This rail joins the two stiles of a sliding wardrobe door at the head and keeps the door upright in the cabinet. Heights are from the rail's lower edge.

The stiles are 25 thick and 75 wide with inner edges 415 apart; they'll be cut to suit your joints. The top slat of the door runs between them. Its upper edge is 7.8 thick, lies in the middle of the door's thickness and stands up to height 8; give it at least 1 mm to swell.

The underside of the cabinet's top is at 77.5. It has a groove 12.5 wide and 20 deep above the door's centre line. The door stands on wheels with 5 mm flanges and mustn't be able to jump its track. It weighs 11 kg, gets lifted by this rail, and is pushed with up to 30 N. We build 400 a year.

Two heights matter here. The shoulder is at 75, so the door can rise only 2.5 before it meets the cabinet's top, half the depth of the wheel flanges. Above the shoulder a tongue 12.5 high stands 10 into the groove. It is 11 thick, which leaves 1.5 of side play so that it runs without binding.

Along the underside a groove 8 wide and 12 deep takes the top slat, with 4 free above it for swelling.

The stile joints are glued tenons, 7.8 thick, about a third of the door, 38 long and 40 high. They sit from 20 to 60, clear of the slat groove below and the shoulder above. Their cheeks add up to about 6,000 mm², so lifting the 110 N door loads the glue by only 0.02 N/mm².

The rail is teak with the grain along it, sawn, routed and oiled, with its lower long edges eased.

The model, in FreeCAD:

```python
"""Door top rail."""

import FreeCAD as App
import Part
from FreeCAD import Vector

EASE = 1.5
FIT = 0.2
GROOVE = 12  # depth of the groove for the top slat
DOOR_W, STILE_W, TOP_RAIL_H = 565, 75, 75
HEAD_GAP = 2.5  # half the depth of the wheels' flanges, so a door can't jump its track
DOOR_T = 25
MORTISE_W = 8
TENON_L = 38
HEAD_TENON = (20, 60)
GUIDE_T = 11
GUIDE_IN = 10
RAIL_L = DOOR_W - 2 * STILE_W
WEB = (MORTISE_W - FIT) / 2  # half the thickness of the tenons

rail = Part.makeBox(RAIL_L, DOOR_T, TOP_RAIL_H, Vector(-RAIL_L / 2, -DOOR_T / 2, 0))
bottom_edges = [
    e for e in rail.Edges if e.BoundBox.ZMax < EASE and e.BoundBox.XLength > EASE
]
rail = rail.makeFillet(EASE, bottom_edges)

guide_tongue = Part.makeBox(
    RAIL_L, GUIDE_T, HEAD_GAP + GUIDE_IN, Vector(-RAIL_L / 2, -GUIDE_T / 2, TOP_RAIL_H)
)

groove = Part.makeBox(
    RAIL_L, MORTISE_W, GROOVE, Vector(-RAIL_L / 2, -MORTISE_W / 2, 0)
)

tenons = Part.makeBox(
    RAIL_L + 2 * TENON_L,
    2 * WEB,
    HEAD_TENON[1] - HEAD_TENON[0],
    Vector(-RAIL_L / 2 - TENON_L, -WEB, HEAD_TENON[0]),
)

result = rail.fuse(guide_tongue).cut(groove).fuse(tenons).removeSplitter()
Part.show(result)
```
